Inside a strain wave gear, a thin steel cup passes its torque to the output flange through friction at its boss. Something has to press that boss down evenly, centre it and close the flange's bore against water. Zero is the boss's inner face, positive toward the output.
- Boss: 23 mm across, 2.4 mm thick, 11 mm bore. The floor around it lies level with zero and flexes.
- Output flange: starts at 2.4 mm, with an 11 mm H7 bore and six M4 threads on a 17 mm circle.
- The driven link's spigot fills the same bore from 7.4 mm on.
- Screws: M4 x 10, heads 7 mm across and 4 mm high, 7 kN each. They must enter the threads by 5 mm.
- A spinning hub ends at -7.8 mm.
- The joint carries 35 N m; cup and flange must be coaxial to about 0.01 mm. The bores of both are ground to between 11 and 11.003 mm.
- 3,000 a year, in grease; only the seat between boss and flange is degreased before assembly, so that its friction holds.

One turned piece does all three jobs: a plate under the screw heads, with a spigot through boss and flange. Each head presses on about 20 mm² with 7 kN, or 355 MPa, which tempered 42CrMo4 bears without hardening.

The plate is 2.5 mm thick. With the 2.4 mm boss, that leaves 5.1 mm of an M4 x 10 in the thread, and the heads end at -6.5 mm, 1.3 mm short of the hub. It is 24.5 mm across, but a 0.8 mm radius on its edge ends the contact at 22.9 mm. It therefore presses the boss only and keeps off the flexing floor.

The spigot is ground to 10.995 mm, or up to 0.003 mm more. Its play in either bore is at most 0.008 mm, so cup and flange each sit within 0.004 mm of its centre and within 0.008 mm of each other. It is solid and 6.6 mm long, short of the link's spigot. A groove from 4 to 5.5 mm holds an O-ring of 1 mm cord inside the flange's bore, squeezed by a quarter.

CAD program (build123d, mm):

```python
"""Clamp plate. Squeezes the cup's boss, centres it on the output flange and plugs that flange's bore. Origin: the clamping face."""

from build123d import *

EDGE = 0.4  # chamfer on edges that a hand meets
SEAM_EDGE = 0.3  # chamfer at the seams and on pilots
CORNER_R = 0.2  # inside corners
PILOT_PLAY = 0.005  # comes off the spigot; it and the bores of cup and flange are ground to 0.003, which keeps those two coaxial within 0.008
GROOVE_W = 1.5
GROOVE_DEPTH = 0.75
OUTPUT_BORE = 11  # centres the load, H7
CUP_PCD = 17
CUP_N = 6
CUP_HOLE = 4.3
CUP_SCREW_START = 180 / CUP_N
PLATE_D, PLATE_T, PLATE_R = 24.5, 2.5, 0.8
PLATE_SPIGOT_L, PLATE_GROOVE_Z = 6.6, 4
PLATE_GROOVE_D = OUTPUT_BORE - 2 * GROOVE_DEPTH


def corner(d, z, c=0, r=0):
    """A corner of a turned outline, at diameter d and height z, with a chamfer c or a radius r."""
    return d, z, c, r


def half_section(*corners):
    """The sketch that a turned piece is revolved from."""
    with BuildSketch(Plane.XZ) as section:
        with BuildLine():
            Polyline(*[(d / 2, z) for d, z, _, _ in corners], close=True)
        make_face()
        for d, z, c, r in corners:
            vertex = section.vertices().sort_by_distance((d / 2, z, 0))[0]
            if c:
                chamfer(vertex, c)
            if r:
                fillet(vertex, r)
    return section.sketch


spigot_d = OUTPUT_BORE - PILOT_PLAY
with BuildPart() as plate:
    revolve(half_section(
        corner(0, -PLATE_T),
        corner(PLATE_D, -PLATE_T, c=SEAM_EDGE),
        corner(PLATE_D, 0, r=PLATE_R),  # keeps clear of the diaphragm as it flexes
        corner(spigot_d, 0, r=CORNER_R),
        corner(spigot_d, PLATE_GROOVE_Z),
        corner(PLATE_GROOVE_D, PLATE_GROOVE_Z),
        corner(PLATE_GROOVE_D, PLATE_GROOVE_Z + GROOVE_W),
        corner(spigot_d, PLATE_GROOVE_Z + GROOVE_W),
        corner(spigot_d, PLATE_SPIGOT_L, c=EDGE),
        corner(0, PLATE_SPIGOT_L),
    ), Axis.Z)
    with PolarLocations(CUP_PCD / 2, CUP_N, start_angle=CUP_SCREW_START):
        Hole(CUP_HOLE / 2)

result = plate.part
```
